In a water cannon, water must get from the pan joint to the tilt joint clear of the barrel, which swings in the middle plane. From the point where the axes cross, the pan joint's foot sits on a face 163 mm up, centred on the pan axis, and the tilt joint's foot on a face 70 mm to the right, centred on the tilt axis and looking left. Both feet are 88 mm across with flats 70 mm apart, front and back. Each has four M5 threads on a 76 mm circle at 45°, a 45.95 mm spigot 6 mm long with a 2.5 mm O-ring beyond it, and a 3.4 mm hole that fixes its direction: 36 mm left of centre and 12 mm forward on the pan joint, 36 mm up and 12 mm back on the tilt joint. The piece passes 5 L/s through 28 mm, holds 1.6 MPa, carries 175 N of recoil from the crossing point, and stays within 123 mm of the pan axis. We need 1,500 a year.

The pipe has to leave the pan axis, pass the tilt joint and come back to it, so its bore is an S that cannot be drilled. At 1,500 a year a gravity die with a sand core pays, and A356 casts well. Only the two flanges are milled.

The centreline runs out to 102 mm, so the 36 mm pipe ends at 120 mm. The upper turns have a 35 mm radius; the last one has 22 mm, to get back to the flange in the room left. The wall is 4 mm. Recoil bends the pipe under the top flange with 175 × 163 / 2,900 = 10 MPa.

Each flange is 11 mm thick with a coned back, cut to flat seats for the screw heads. Its 46 mm bore is 8 mm deep: 6 for the spigot and 2 to squeeze the O-ring. A 3 mm dowel hole in each face sets the foot's direction. A 20 mm strut joins the upper half of the side flange to the pipe.

The part in CadQuery (millimetres):

```python
"""Inlet bend. The origin lies on the pan axis, 380 mm above the point where the axes cross; x runs to the right, y to the back and z up."""

import math
import cadquery as cq

TILT_Z = -380
CLEAR = {2: 2.3, 2.5: 2.9, 3: 3.4, 4: 4.5, 5: 5.5}
DOWEL_D = 3
DOWEL_IN = 6
DOWEL_PRESS = 2.97
WATER_D = 28
PAN_MOUTH_Z, TILT_MOUTH_X = -180, 33
WEEP_TURNS = (180, 0)  # how far the dowel hole's place is turned about the flange's axis: on the top flange, then on the side one
WEEP_DOWEL = (36, 12)
PILOT_D = 46
FOOT_SEAT = 8
SLEEVE_L = 37
FOOT_D = 88
FOOT_AF = 70
SLEEVE_PCD = 76
SLEEVE_SCREW = 5
PIPE_D, BEND_X, SWEEP_R, SWEEP_ANGLE, TURN_R = 36, 102, 35, 50, 22
PAD_T, PAD_CONE, PAD_BLEND, WEB_D = 11, 5, 3, 20  # a flange of the bend, the rise of its back and its blend; the strut behind the lower one
SPOT_D, SPOT_AT, SPOT_T, SPOT_W = 40, 52, 10.5, 6  # the screws' seats on that back: across, how far out, what is left of the flange, how deep
BEND_TOP_Z, BEND_SIDE_X = PAN_MOUTH_Z - SLEEVE_L, TILT_MOUTH_X + SLEEVE_L
sin, cos, tan = (lambda a, f=f: f(math.radians(a)) for f in (math.sin, math.cos, math.tan))


def turned(outside):
    """A round piece about z, from the diameters and heights of its outside."""
    points = [(0, outside[0][1])] + [(d / 2, z) for d, z in outside] + [(0, outside[-1][1])]
    return cq.Workplane("XZ").polyline(points).close().revolve(360, (0, 0, 0), (0, 1, 0))


def dowel_hole(d, depth):
    """A blind reamed hole with its drilled run-out."""
    reamed = cq.Workplane("XY").center(*WEEP_DOWEL).circle(d / 2).extrude(-depth)
    drilled = cq.Workplane("XY").center(*WEEP_DOWEL).circle((DOWEL_D - 0.2) / 2).extrude(-depth - 0.6)
    return reamed.union(drilled)


BEND_PADS = [
    cq.Location((0, 0, BEND_TOP_Z)),
    cq.Location((BEND_SIDE_X, 0, TILT_Z), (0, 1, 0), -90),  # z to the left along the tilt axis, x up
]


def waterway(d, past=0):
    """The S-shaped pipe from the pan flange to the tilt flange; past lengthens both ends."""
    setback = SWEEP_R * tan(SWEEP_ANGLE / 2)
    dx, dz = setback * sin(SWEEP_ANGLE), setback * cos(SWEEP_ANGLE)
    upper = BEND_TOP_Z - PAD_T - PAD_CONE - setback  # the heights of the sweep's two corners
    lower = upper - BEND_X / tan(SWEEP_ANGLE)
    path = (
        cq.Workplane("XZ")
        .moveTo(0, BEND_TOP_Z + past)
        .lineTo(0, upper + setback)
        .tangentArcPoint((dx, upper - dz), relative=False)
        .lineTo(BEND_X - dx, lower + dz)
        .tangentArcPoint((BEND_X, lower - setback), relative=False)
        .lineTo(BEND_X, TILT_Z + TURN_R)
        .tangentArcPoint((BEND_X - TURN_R, TILT_Z), relative=False)
        .lineTo(BEND_SIDE_X - past, TILT_Z)
    )
    return cq.Workplane("XY", origin=(0, 0, BEND_TOP_Z + past)).circle(d / 2).sweep(path)


def bend_body():
    """The inlet bend as a solid: pipe, both flanges and the strut."""
    pad = turned([(WATER_D, -PAD_T - PAD_CONE), (FOOT_D, -PAD_T), (FOOT_D, 0)])
    # two spanner flats, facing y
    pad = pad.intersect(cq.Workplane("XY").box(2 * FOOT_D, FOOT_AF, 4 * (PAD_T + PAD_CONE)))

    body = waterway(PIPE_D, -2)
    for place in BEND_PADS:
        body = body.union(cq.Workplane(obj=pad.val().moved(place)))
    body = (
        body.edges()
        .filter(lambda e: e.IsClosed() and PAD_T < BEND_TOP_Z - e.Center().z < PAD_T + PAD_CONE - 0.1)
        .fillet(PAD_BLEND)
    )

    web_x = BEND_SIDE_X + PAD_T + 1
    strut = cq.Workplane("XY", origin=(web_x, 0, TILT_Z)).circle(WEB_D / 2).extrude(FOOT_AF / 2)
    dome = cq.Workplane("XY", origin=(web_x, 0, TILT_Z + FOOT_AF / 2)).sphere(WEB_D / 2 - 0.5)
    return body.union(strut).union(dome)


def make_inlet_bend():
    pilot = turned([(PILOT_D, -FOOT_SEAT), (PILOT_D, -0.5), (PILOT_D + 1, 0)])
    screws = (
        cq.Workplane("XY")
        .polarArray(SLEEVE_PCD / 2, 45, 360, 4)
        .circle(CLEAR[SLEEVE_SCREW] / 2)
        .extrude(-PAD_T - PAD_CONE)
    )
    spots = (
        cq.Workplane("XY", origin=(0, 0, -SPOT_T))
        .polarArray(SPOT_AT, 45, 360, 4)
        .circle(SPOT_D / 2)
        .extrude(-SPOT_W)
    )
    dowel = dowel_hole(DOWEL_PRESS, DOWEL_IN)

    part = bend_body().cut(waterway(WATER_D, 1))
    for place, turn in zip(BEND_PADS, WEEP_TURNS):
        for tool in (pilot, screws, spots, dowel.rotate((0, 0, 0), (0, 0, 1), turn)):
            part = part.cut(cq.Workplane(obj=tool.val().moved(place)))
    return part


result = make_inlet_bend()
```
